We need the friction piece that holds a chair actuator when the power is off. It sits round the motor's shaft and is pressed by a 42 N coil spring, 13.5 mm inside and 16.5 mm outside, against a flat steel collar 16.8 mm across. The housing keeps it from turning: a 17.2 mm bore with two opposite slots, 3.4 mm wide and 24.8 mm across their ends. It must slide freely along that bore as it wears.

At assembly the motor's worm, 11 mm across, passes through it. The piece should hold at least 0.03 N m either way, yet it rubs all the time the motor runs: 3,900 rpm, two minutes in twenty, with gear oil about. Make 100,000 a year.

Constant rubbing settles the material: sintered bronze, whose pores hold oil. The ring is flat and 2 mm thick, so powder can be pressed between two plain punches and sintered.

A 12 mm bore lets the 11 mm worm through and still leaves the spring its full seat. The 16.8 mm outside matches the collar. The mean friction radius is then 7.3 mm, and with friction of 0.12 the ring holds 42 × 0.0073 × 0.12 = 0.037 N m.

Pressure is 42 N / 109 mm² = 0.39 MPa and rubbing speed about 3 m/s, which is why the pores must keep their oil.

Two lugs, 3 mm wide and 24.4 mm across, take the torque with 0.2 mm of play on each side. Their outer corners are rounded 0.6 mm and their roots 0.5 mm, which spares the die and the ring sharp corners.

CAD program (CadQuery, mm):

```python
"""Brake ring."""

import cadquery as cq

BRAKE_D = 16.8
BRAKE_BORE = 12
BRAKE_T = 2
LUG_W = 3
LUG_R = 12.2


def brake_outline(gap=0):
    """A disc with two lugs."""
    return (
        cq.Sketch()
        .circle(BRAKE_D / 2 + gap)
        .rect(2 * (LUG_R + gap), LUG_W + 2 * gap)
        .clean()
        .vertices("not(<X or >X)")
        .fillet(0.5)
        .reset()
        .vertices("<X or >X")
        .fillet(0.6)
        .reset()
    )


friction = (
    cq.Workplane("XY")
    .placeSketch(brake_outline())
    .extrude(BRAKE_T)
    .cut(cq.Workplane("XY").circle(BRAKE_BORE / 2).extrude(BRAKE_T))
)

result = friction
```
